A drill's plastic rear grip is fixed to its cast-iron frame by one metal part, which is wanted here. The frame's rear face is the datum.

- Frame side: an M10 × 1.5 threaded hole, 18 mm deep, with a 10.5 mm counterbore in its first 2 mm. The user can screw the grip in and out by hand, and it must come up against a firm stop.
- Grip side: polypropylene moulded round the part. The grip is 16 mm across at the datum and 18.4 mm at its neck, 12.5 mm further back, and hollow from 20 mm on. Leave at least 2.5 mm of plastic round the part at the neck.
- Loads: 150 N across the grip, 55 mm from the datum, and 150 N along it either way. It must not turn or creep out of the plastic.
- Dry workshops, bare metal handled in use.
- 30,000 a year.

The side load settles the strength. It bends the stud at 150 × 55 = 8,250 N·mm at the frame face, which is 155 MPa at the M10 thread root. Soft cold-heading steel stands that, so the stud is headed from C10C wire, its thread is rolled, and it is zinc plated.

The head is 13 mm across, which leaves 2.7 mm of plastic at the grip's neck. At 18 mm long it stops 2 mm short of the hollow. Over that length the side load presses on the plastic with about 10 MPa. The head is knurled against turning, and a groove 0.6 mm deep and 2.5 mm wide keys it against pulling out.

The head's front face is the stop. It is wider than the frame's counterbore, so steel seats on iron and the plastic isn't squeezed. The threaded end is 15.5 mm long, short of the hole's bottom, with a 1 mm chamfer to start it.

The part in FreeCAD (millimetres):

```python
"""Main stud. It stands out of its handle, toward -z, by length."""

import FreeCAD as App
import Part
from FreeCAD import Vector

CHAMFER = 0.5
MAIN_D = 10
MAIN_STUD = 15.5
STUD_HEAD_D, STUD_HEAD_H = 13, 18  # knurled head; its shoulder lies flush with the handle, shuts off the mould and seats on the frame
STUD_GROOVE_D, STUD_GROOVE_AT, STUD_GROOVE_W = 11.8, 8, 2.5  # keys the head into the plastic

d = MAIN_D
length = MAIN_STUD

head = Part.makeCylinder(STUD_HEAD_D / 2, STUD_HEAD_H)
groove_base = Vector(0, 0, STUD_GROOVE_AT)
groove = Part.makeCylinder(STUD_HEAD_D, STUD_GROOVE_W, groove_base).cut(
    Part.makeCylinder(STUD_GROOVE_D / 2, STUD_GROOVE_W, groove_base)
)
stud = Part.makeCylinder(d / 2, length, Vector(0, 0, -length))
end_edges = [e for e in stud.Edges if e.BoundBox.ZMax < -length / 2]
stud = stud.makeChamfer(2 * CHAMFER, end_edges)

result = head.cut(groove).fuse(stud).removeSplitter()
Part.show(result)
```
